Between the metal frame of a left-hand exoskeleton and the back of the patient's hand goes a rigid shell. Datum: middle of the frame's foot, on its underside; x toward the fingertips, y out from the back of the hand, z toward the thumb.

1. It hangs on four M4 screw ends, each standing 3.2 mm out of a flat disc 18 mm across.
2. Two discs lie at (±32, 0, 11.5) and face +z.
3. Two lie at (-32.6, -10.7, 92.6) and (-11.7, -19.0, 101.2) and face (0.33, -0.12, -0.93).
4. It takes a hand 55 mm across at x = -56 and 90 mm at x = 54, wraps the little-finger edge and the root of the thumb, and leaves the thumb's web free.
5. The hand presses on it with about 25 N.
6. It is wiped with disinfectant between patients and may have no sharp edge.
7. 150 a year.

The shape follows a hand: curved both ways, wider toward the knuckles and wrapped round two edges. A mould for it would need slides, and 150 a year do not pay for one. It is sintered from PA12 powder, 2.4 mm thick (about 1.8 mm on the thumb's tongue, where it flares most), and sealed with paint, since bare sintered nylon is porous and would hold dirt.

The wall is drawn through seven sections from wrist to knuckles. Its long edges end in two rounded beads with a seam between them. A notch frees the web of the thumb, and a tongue beside it lies on the thumb's root.

Point 6 allows no sharp edge, and of the wall's edges only the long ones come out of the sections round. Square corners on the rib and the bosses would miss it too, so the program rounds the rib and the bosses' free ends to 0.5 mm. The mouths of the bosses' holes stay square, but lie under the discs.

The wrist end, the knuckle edge, the notch and the tongue's end leave the sintering cut square. The wall's outline also comes to a sharp point at five places: at both ends of the wrist edge, at both ends of the knuckle edge, and where the tongue's end meets the long edge. All these are rounded by hand before the shell is painted: first the five points to 3 mm in outline, then both corners of each cut edge to 0.8 mm. No more than about 1 mm of nylon comes off at any point, which is light work with file and abrasive paper at 150 a year. The program shows these edges still square, so the drawing must carry both radii, and each shell is checked with a radius gauge before it is painted.

Four bosses, 11 mm across, bring the curved wall out to the flat discs. Each has a blind hole of 4.6 mm, 3.7 mm deep. The 3.2 mm screw ends locate the shell without touching bottom, and the discs take the load. The two pairs face each other, so the shell is held between them without any thread in the nylon. A scalloped rib runs beside the thumb's two bosses.

The model, in CadQuery:

```python
"""Liner."""

import math
import cadquery as cq

SURFACE = 14  # the metal frame's outer face, above a knuckle
PIVOT = (-114, 31.5)  # the rear pivot of a digit's drive, from its knuckle
PLATE_T, FAN, ROLL, ARCH_R = 3, 5, 7, 60
WING_FROM, WING_HEADING, WING_BEND, WING_R = (146, -11.5), -22, 73, 11  # the bend to the frame's thumb side
THUMB_AT = (21, -26)
THUMB_HEADING = -14
POSTS = ((-96, 0), (-72, 2))
WHEEL_T = 3
WHEEL_Y = -2
WHEEL_Z = 8.5
LEG_BEND_AT = 14
LEG_BEND = 79
LEG_R = 3
LITTLE_AT, LITTLE_HEADING, APEX = 50.5, 2, 211
STUD_PITCH = 64
LINER_DENT = 3.2
LINER_T, LINER_SEAM = 2.4, 0.5
LINER_EDGE, SCALLOP_EDGE = 0.5, 0.8  # round the rib and the bosses; the wall's cut edges are rounded by hand before painting
LINER_ROWS = (
    (-56, ((-12, 17), (-3, 15), (7, 19), (12, 32), (14, 47), (12, 62), (6, 73), (-2, 77), (-7, 78), (-12, 78))),
    (-34, ((-15, 15.5), (-4, 14), (7, 18), (13, 32), (15.5, 52), (14, 71), (6, 84), (-7, 87), (-21, 87), (-33, 85))),
    (-12, ((-15, 15.5), (-4, 14), (7, 18), (13, 33), (16, 56), (15, 78), (6, 92), (-10, 95.5), (-28, 95.5), (-42, 93))),
    (10, ((-15, 15.5), (-4, 14), (7, 18), (14, 34), (17.5, 60), (16, 85), (6, 100), (-12, 105), (-33, 106), (-49, 102))),
    (32, ((-14, 15), (-4, 14), (7.5, 18), (16, 35), (19, 63), (17.5, 92), (8, 107), (-13, 116), (-34, 123), (-50, 121))),
    (54, ((-8, 13.5), (0, 13), (9, 18), (17, 36), (19.5, 66), (18.5, 97), (10, 113), (-13, 124), (-34, 136), (-50, 138))),
    (76, ((-2, 11), (4, 12), (11, 19), (18, 37), (21, 68), (19.5, 101), (10, 118), (-13, 130), (-34, 142), (-50, 146))))


def polar(r, angle, about=(0, 0)):
    return (about[0] + r * math.cos(math.radians(angle)), about[1] + r * math.sin(math.radians(angle)))


def bearing(a, b):
    return math.degrees(math.atan2(b[1] - a[1], b[0] - a[0]))


def turned(point, angle):
    return polar(math.hypot(*point), bearing((0, 0), point) + angle)


def pos(x, y, z=0):
    return cq.Location(cq.Vector(x, y, z))


def rot_x(angle):
    return cq.Location(cq.Vector(0, 0, 0), cq.Vector(1, 0, 0), angle)


def rot_z(angle):
    return cq.Location(cq.Vector(0, 0, 0), cq.Vector(0, 0, 1), angle)


def rounded(plane, *points):
    """A polygon with rounded corners (x, y, radius) on a workplane; the first point is a sharp one."""
    outline = plane.moveTo(*points[0])
    for k, p in enumerate(points[1:], 1):
        if len(p) < 3:
            outline = outline.lineTo(*p)
            continue
        way_in, way_out = bearing(points[k - 1], p), bearing(p, points[(k + 1) % len(points)])
        turn = (way_out - way_in + 180) % 360 - 180
        half = math.radians(abs(turn) / 2)
        cut = p[2] * math.tan(half)
        middle = polar(p[2] / math.cos(half) - p[2], way_in + turn / 2 + math.copysign(90, turn), p)
        outline = outline.lineTo(*polar(-cut, way_in, p)).threePointArc(middle, polar(cut, way_out, p))
    return outline.close()


def k_factor(r, t):
    return 0.38 if r <= t else 0.43 if r <= 3 * t else 0.5


def allowance(crease, t):
    return math.radians(abs(crease[2])) * (crease[3] + k_factor(crease[3], t) * t)


def fold(crease, t):
    """How a crease (point, heading, angle, inner radius) moves the sheet on its right; a positive angle folds up."""
    (x, y), heading, angle, r = crease
    width, axis = allowance(crease, t), t + r if angle > 0 else -r
    line, back = pos(x, y) * rot_z(heading), rot_z(-heading) * pos(-x, -y)
    return line * pos(0, width / 2, axis) * rot_x(-angle) * pos(0, width / 2, -axis) * back


UPRIGHT = rot_x(-90)  # turns Z into a digit's Y
LEG_CREASE = ((0, LEG_BEND_AT), 180, LEG_BEND, LEG_R)
LEG = fold(LEG_CREASE, PLATE_T)
LEG_TO_FLAT = pos(0, LITTLE_AT) * rot_x(180) * rot_z(LITTLE_HEADING) * pos(-APEX, 0)
WING_LINE = pos(*turned(WING_FROM, -3 * FAN)) * rot_z(WING_HEADING)
CREASES = [((0, 0), -FAN * (k + 0.5), -ROLL, ARCH_R) for k in range(3)] + [(turned(WING_FROM, -3 * FAN), WING_HEADING, -WING_BEND, WING_R)]
WING = cq.Location()
for crease in CREASES:
    WING = WING * fold(crease, PLATE_T)
THUMB_FLAT = WING_LINE * pos(*THUMB_AT) * rot_z(THUMB_HEADING) * pos(-PIVOT[0], 0)
THUMB_SEAT = WING * THUMB_FLAT * pos(0, 0, PLATE_T - SURFACE) * rot_x(90)  # the thumb's place on the frame
THUMB_ON_DOCK = LEG * LEG_TO_FLAT * THUMB_SEAT


def liner_section(x, points):
    ways = [bearing(points[max(k - 1, 0)], points[min(k + 1, len(points) - 1)]) for k in range(len(points))]
    inner = [polar(LINER_T, way + 90, p) for p, way in zip(points, ways)]
    at = lambda p: cq.Vector(x, *p)
    rims = []
    for k, turn in ((0, 180), (-1, 0)):  # two beads, with the seam between them
        way, across = ways[k] + turn, ways[k] + 90
        notch = polar(LINER_T / 2 - LINER_SEAM, way, polar(LINER_T / 2, across, points[k]))
        for face, share in ((points[k], 0.25), (inner[k], 0.75)):
            middle = polar(LINER_T / 2 - 0.3, way, polar(LINER_T * share, across, points[k]))
            rims.append(cq.Edge.makeThreePointArc(at(face), at(middle), at(notch)))
    outside = cq.Edge.makeSpline([at(p) for p in points])
    inside = cq.Edge.makeSpline([at(p) for p in inner[::-1]])
    return cq.Wire.assembleEdges([outside, *rims[2:], inside, *rims[1::-1]])


LINER_SEATS = [
    *[pos(x, 0, WHEEL_Z + WHEEL_T) * rot_x(180) for x in (STUD_PITCH / 2, -STUD_PITCH / 2)],
    *[THUMB_ON_DOCK * pos(x, WHEEL_Y, z) * UPRIGHT for x, z in POSTS]]


def thumb_rib():
    """A scalloped rib with rounded corners; its root lies in the wall."""
    scallops = [(x, -2) for x in (-91, -82, -74, -66)]
    return (
        rounded(cq.Workplane("XY"), (-99, -9.2), (-55, -9), (-60, -2.6, 1.5), (-99, -2.6, 1.5))
        .extrude(2.5)
        .cut(cq.Workplane("XY").pushPoints(scallops).circle(2.4).extrude(2.5))
        .edges("|Z")
        .filter(lambda e: -94 < e.Center().x < -63)  # the scallops' ends
        .fillet(SCALLOP_EDGE)
        .faces("|Z")
        .edges()
        .fillet(LINER_EDGE)
    )


def boss(deep):
    """A boss below its free end, which is rounded."""
    return cq.Workplane("XY").circle(5.5).extrude(-deep).faces(">Z").edges().fillet(LINER_EDGE)


def make_liner():
    """In the brief's axes: the origin is the middle of the frame's foot, on its underside."""
    liner = cq.Workplane(obj=cq.Solid.makeLoft([liner_section(*row) for row in LINER_ROWS]))
    # the notch for the thumb's web, and the end of the thumb's tongue
    liner = liner.cut(
        rounded(
            cq.Workplane("XY", origin=(0, 0, 90)),
            (90, 1), (40, 1, 10), (20, -4, 6), (20, -22, 6), (37, -27, 6), (31, -54, 6), (20, -70), (90, -70),
        ).extrude(70)
    )
    # the edge along the knuckles
    liner = liner.cut(
        rounded(
            cq.Workplane("XZ"),
            (90, 0), (90, 140), (48, 140), (62, 112, 8), (73, 75, 100), (75, 12, 4), (64, 0),
        ).extrude(30, both=True)
    )
    liner = liner.union(cq.Workplane(obj=thumb_rib().val().moved(THUMB_ON_DOCK * pos(0, 0, 9))))  # beside the thumb's discs
    for seat, deep in zip(LINER_SEATS, (4.4, 4.4, 5.6, 6)):
        liner = liner.union(cq.Workplane(obj=boss(deep).val().moved(seat)))
    dent = cq.Workplane("XY").circle(4.6 / 2).extrude(-(LINER_DENT + 0.5))
    for seat in LINER_SEATS:
        liner = liner.cut(cq.Workplane(obj=dent.val().moved(seat)))
    return liner


result = make_liner()
```
